A robot's head must turn 180° either way on its fixed base and be stopped 2° beyond that. The turning head carries a 36 mm pin on a 228 mm radius. Your part pivots on a fixed 32 mm collar, 333 mm from the turning axis, and the pin pushes it aside from either direction. It then has to lie against one of two fixed faces, 44 mm either side of the line from pivot to axis. Those faces run from 1 to 65 mm from the pivot and are 21 mm high. Under the collar's head there is 20.5 mm of height. The base's round drum comes within 130 mm of the pivot. In a crash the pin pushes with 66 kN, at which it bends. The part must survive that and stay usable. Quantity: 1,000 a year.

A flat lever does the job, cut by laser from 20 mm plate. That leaves 0.5 mm of play under the collar's head, but rolled plate can come up to about 1 mm over size and would jam there. Any lever over 20.1 mm is therefore ground down to 20 mm, so that it turns freely. The nose is 28 mm wide and reaches 125 mm, 5 mm short of the drum. With a 22° swing to each side, the pin comes to rest 2° past the half turn.

The flanks slope by the same 22°, so at full swing one lies flat on its face instead of touching at a corner. The pin pushes about 100 mm from the pivot. Where the nose leaves the flank, 66 kN × 17.7 mm on a section of about 28 by 20 mm gives some 450 MPa. Mild steel would yield there, so I use wear plate of 450 HB, which also resists the pin's dents. The bore is 32.3 mm, loose enough to swing without care.

The model, in build123d:

```python
"""Swinging stop. Its nose points along +x from the pivot, which is the origin; at full swing a flank lies flat on a cheek, one of the two fixed faces."""

import math
from build123d import *

ON_PLANE = (Align.CENTER, Align.CENTER, Align.MIN)


def polar(radius, angle):
    return radius * math.cos(math.radians(angle)), radius * math.sin(math.radians(angle))


def outline_of(corners, plane=Plane.XY):
    """A sketch through corners (x, y); a third number rounds that corner."""
    with BuildSketch(plane) as sketch:
        with BuildLine():
            Polyline(*[c[:2] for c in corners], close=True)
        make_face()
        for x, y, radius in (c for c in corners if len(c) == 3):
            fillet(sketch.vertices().sort_by_distance((x, y, 0))[0], radius)
    return sketch.sketch


def disc(plane, d, height, mode=Mode.ADD, at=((0, 0),)):
    with Locations(plane), Locations(*at):
        Cylinder(d / 2, height, align=ON_PLANE, mode=mode)


SWING = 22
SWING_T = 20
SWING_NOSE = 14
SWING_REACH = 125
SWING_CHEEKS = 44
SWING_BORE = 32

cos, sin = polar(1, SWING)
half = ((SWING_REACH, SWING_NOSE, SWING_NOSE - 1), ((SWING_CHEEKS - SWING_NOSE * cos) / sin, SWING_NOSE, 20), (30, (SWING_CHEEKS - 30 * sin) / cos, 10), (-30, 28, 22))
with BuildPart() as stop:
    extrude(outline_of((*half, *((x, -y, r) for x, y, r in half[::-1]))), SWING_T, dir=(0, 0, 1))
    disc(Plane.XY, SWING_BORE + 0.3, SWING_T, Mode.SUBTRACT)

result = stop.part
```
